Smoke and spatter would foul a welding lens. A flat sheet of air, blown across below it, carries them off. This is the nozzle's body; 120 a year.

Datum: midway between two rods; x the way the air blows, z up along the rods.

- The rods are 10 mm thick, parallel, at y ±60. The body must slide on them, then hold at any height.
- The lens window is 76 mm across, its middle at y −8. The air must cover that width evenly.
- A flat lip, x −12 to 12, y −52 to 52, closes the body on top. It has M3 clearance holes at (−7, ±25) and (4, ±46).
- Compressed air comes from behind, at y 0, by an elbow with an M5 thread 4 mm long and a 6 mm hose.
- Nothing may reach beyond x 20, towards the beam.
- Warm, dusty air.

The air has to spread from one small inlet to an even sheet. That takes a chamber much larger than the slit it feeds.

The body is a 6061-T6 bar, 175 × 24 × 22 mm. A chamber 88 mm long, 10 mm wide and 16 mm deep is milled in its top. From there a step 0.3 mm deep runs to the front edge, and the flat lip turns that step into the slit. The window isn't centred between the rods: it spans y −46 to 30. An 80 mm slit centred between them would end at y −40 and leave the window's last 6 mm only the thinning edge of the sheet. So chamber and step run from y −48 to 40, past the window by 2 mm at one end and 10 mm at the other. A lip screw at (4, −46) would stand in their way. It sits at (−7, −46) instead, behind the chamber like the pair at y ±25, and the lip's designer is asked to move that one hole back by the same 11 mm. The slit's 26.4 mm² compares with 160 mm² of chamber section, so pressure is nearly equal along it. The last 5 mm of slit guide the air flat.

The rods pass through 10.2 mm bores, and an M4 set screw from behind locks each one. The M5 inlet enters the chamber 4 mm from its middle. The front face stops at x 12, clear of the beam. Tumbling and anodising finish it.

The model, in FreeCAD:

```python
"""Air knife."""

import FreeCAD as App
import Part
from FreeCAD import Vector

RIGHT = Vector(1, 0, 0)
DOWN = Vector(0, 0, -1)
SIDES = (-1, 1)
PITCH = {3: 0.5, 4: 0.7, 5: 0.8, 6: 1, 8: 1.25, 16: 2, 24: 1}
ROD_D = 10
ROD_SPAN = 120
KNIFE_L, KNIFE_W, KNIFE_H, KNIFE_SLIT = 175, 24, 22, 0.3
AIR_KNIFE = (68, 12, 4)
LIP_SCREWS = [(-7, -25), (-7, 25), (-7, -46), (4, 46)]  # three behind the chamber, one past its end


def rounded_box(x0, x1, y0, y1, z0, z1, radius):
    """A box with its four upright edges rounded."""
    box = Part.makeBox(x1 - x0, y1 - y0, z1 - z0, Vector(x0, y0, z0))
    upright = [e for e in box.Edges if abs(e.tangentAt(e.FirstParameter).z) > 0.5]
    return box.makeFillet(radius, upright)


def holes(points, way, d, depth):
    return [Part.makeCylinder(d / 2, depth, Vector(*p), way) for p in points]


def tapped(points, way, m, depth):
    """Blind threads, drilled three pitches deeper."""
    return holes(points, way, m, depth) + holes(points, way, m - PITCH[m], depth + 3 * PITCH[m])


def knife_blank():
    """A bar that slides on both rods."""
    back, end, top = -KNIFE_W / 2, KNIFE_L / 2, KNIFE_H / 2
    bar = rounded_box(back, -back, -end, end, -top, top, 8)
    cuts = []
    for side in SIDES:
        cuts += holes([(0, side * ROD_SPAN / 2, top)], DOWN, ROD_D + 0.2, KNIFE_H)
        cuts += holes([(back, side * ROD_SPAN / 2, 0)], RIGHT, 4, -back)
    return bar.cut(cuts)


nose = AIR_KNIFE[1]
top = KNIFE_H / 2

cuts = [
    rounded_box(-3, nose + 10, -48, 40, top - KNIFE_SLIT, top, 3.5),  # the lens window reaches y -46
    rounded_box(-3, 7, -48, 40, -5, top, 3.5),
]
cuts += holes([(-KNIFE_W / 2, 0, 0)], RIGHT, 5, 6)
cuts += holes([(-KNIFE_W / 2, 0, 0)], RIGHT, 5 - PITCH[5], KNIFE_W / 2)
cuts += tapped([(x, y, top) for x, y in LIP_SCREWS], DOWN, 3, 7)

part = knife_blank()
for tool in cuts:
    part = part.cut(tool)

result = part.removeSplitter()
Part.show(result)
```
